A displacer at about 80 K slides 25 mm each way, 72 times a minute, in a honed stainless bore of 32 mm, and gas must not slip past it instead of flowing through its bed. The sealing ring to be designed shares a groove, 3 mm wide and 27 mm across at its floor, with a second identical ring; behind both lies a steel spring hoop, 29 mm outside when fitted and 2.8 mm wide, open over 15° of its turn, which pushes outward. It is fitted at room temperature, runs in dry helium without any lubricant for 10,000 hours, and is needed 600 times a year.

Rubber is hard at 80 K and oil would freeze, so the ring is PTFE, which slides dry and stays usable in the cold. In 10,000 hours it covers 43 million × 50 mm = 2,160 km. Plain PTFE would wear away long before that, so the tube must be of a filled bearing grade, which wears a hundred times more slowly or better.

PTFE shrinks by about 2% on the way down to 80 K, far more than steel. A closed ring of 32 mm would lose some 0.6 mm in diameter and stand clear of the bore. I therefore slit it with a gap of 1.5 mm, so that the hoop can keep it pressed outward as it shrinks and wears.

The slit alone would leak. Each ring is 1.45 mm wide, so two fit the groove with 0.1 mm of play. With their gaps on opposite sides, each covers the other's, and the hoop closes the gaps from behind.

The wall is 1.5 mm, from the 29 mm hoop to the 32 mm bore. The rings are turned and parted from tube, then slit on the mill.

CAD program (build123d, mm):

```python
"""Second seal. A ring that is split so that it can shrink in the cold; two lie together, their gaps opposed."""

from build123d import *

SLIP = 0.1
BORE_2 = 32
SEAL_T = 1.5
SEAL_W = 3
RING_GAP = 1.5
COLD_RING_W = (SEAL_W - SLIP) / 2
EXPANDER_D = BORE_2 - 2 * SEAL_T
CENTRE = [(0, 0)]


def boss(d, z0, z1, at=CENTRE, mode=Mode.ADD):
    with Locations(*[(x, y, (z0 + z1) / 2) for x, y in at]):
        Cylinder(d / 2, abs(z1 - z0), mode=mode)


def bore(d, z0, z1, at=CENTRE):
    boss(d, z0, z1, at, Mode.SUBTRACT)


def block(xs, ys, zs, mode=Mode.ADD):
    with Locations(tuple(sum(ends) / 2 for ends in (xs, ys, zs))):
        Box(*[abs(b - a) for a, b in (xs, ys, zs)], mode=mode)


def across(width):
    return -width / 2, width / 2


with BuildPart() as part:
    boss(BORE_2, 0, COLD_RING_W)
    bore(EXPANDER_D, 0, COLD_RING_W)
    block((0, BORE_2), across(RING_GAP), (0, COLD_RING_W), Mode.SUBTRACT)

result = part.part
```
